When a surge protector overheats, a spring lever pulls this conductor off a solder land; until then it carries surges of 40 kA (8/20 µs, about 20,000 A²s) from the land to a 2.5 mm² copper braid. It lies on the lever and is fixed by an oval peg, 4.4 x 1.9 mm, with the long way towards the land. From the peg's centre, the lever's pivot is 15.9 mm back and 4.25 mm to the side, and the land runs from 7.5 to 14.5 mm ahead, about 3.5 mm wide. The soldering face is 1.25 mm below the lever's surface, reached through an opening 3.7 mm wide that begins 4.4 mm ahead. The joint carries about 7 N, the lever turns 25°, and the braid should bend as little as possible.

The braid moves least if it is fixed near the pivot, so the strip runs back along the lever to 7 mm behind the peg. Its tail moves about 4 mm while the foot moves 12 mm.

I stamp it from 0.8 mm copper and tin it for the solder. The body is 6 mm wide, which leaves 4 mm of metal beside the 4.5 x 2 mm slot for the peg. Ahead of the slot it narrows to 3.5 mm to pass the lever's opening, and steps down 1.25 mm at 30° onto the land.

The foot gives a joint of 3.5 x 7 mm, so 7 N load the solder with only 0.3 MPa. The narrow part has the smallest section, 2.8 mm², and warms by 20,000 x 1.75e-8 / ((2.8e-6)² x 3.45e6) = 13 K. An oval slot on an oval peg keeps the strip from turning on the lever.

The model, in CadQuery:

```python
"""Release strip. Runs along the lever, so the braid's end moves little; its foot steps down through the lever onto the land.

The peg's centre is at X = 0, Y = 37.5, with the land towards +Y; the lever's surface is at Z = 1.8.
"""

from math import radians, tan
import cadquery as cq

PLAY = 0.2
BLADE_Z = 1
BLADE_T = 1
TAB_W = 7
LAND_Y = 48.5
DECK_Z = BLADE_Z - BLADE_T / 2
LAND_Z = DECK_Z - PLAY
LEVER_Z = (DECK_Z, DECK_Z + 1.3)
STRIP_Y = 30.5
STRIP_W = 6
STRIP_T = 0.8
STRIP_R = 0.8
LAP = 3.5
SOLDER_T = 0.25
JOGGLE = 30
KEY_Y = 37.5
KEY_L = 4.5
KEY_W = 2
LAP_Y, LAP_Z = (LAND_Y - TAB_W / 2, LAND_Y + TAB_W / 2), LAND_Z + SOLDER_T
JOGGLE_Y = LAP_Y[0] - 0.4 - (LEVER_Z[1] - LAP_Z) / tan(radians(JOGGLE)), LAP_Y[0] - 0.4
STRIP_PATH = [(y, z + STRIP_T / 2) for y, z in [(STRIP_Y, LEVER_Z[1]), (JOGGLE_Y[0], LEVER_Z[1]), (JOGGLE_Y[1], LAP_Z), (LAP_Y[1], LAP_Z)]]
STRIP_SIDE = [(STRIP_W / 2, STRIP_Y), (STRIP_W / 2, JOGGLE_Y[0] - 1.8), (LAP / 2, JOGGLE_Y[0] - 0.6)]


def level(z):
    return cq.Workplane("XY", origin=(0, 0, z))


def corners(*points):
    """The edges across the strip at these (y, z) points."""
    first, second = [cq.selectors.NearestToPointSelector((0, y, z)) for y, z in points]
    return first + second


def bent(path, thickness, radius, width):
    """A strip that is bent along its middle line."""
    shift = thickness / 2 * tan(radians(JOGGLE / 2))
    shifts = [0, shift, shift, 0]
    top = [(y + s, z + thickness / 2) for (y, z), s in zip(path, shifts)]
    under = [(y - s, z - thickness / 2) for (y, z), s in zip(path, shifts)]
    return (
        cq.Workplane("YZ")
        .polyline(top + under[::-1])
        .close()
        .extrude(width / 2, both=True)
        .edges(corners(under[1], top[2]))
        .fillet(radius)
        .edges(corners(top[1], under[2]))
        .fillet(radius + thickness)
    )


body = (
    level(LEVER_Z[1])
    .polyline(STRIP_SIDE + [(-x, y) for x, y in reversed(STRIP_SIDE)])
    .close()
    .extrude(STRIP_T)
    .edges("|Z and <Y")
    .fillet(STRIP_R)
)
key = level(LEVER_Z[1]).center(0, KEY_Y).slot2D(KEY_L, KEY_W, 90).extrude(STRIP_T)

result = body.union(bent(STRIP_PATH, STRIP_T, STRIP_R, LAP)).cut(key)
```
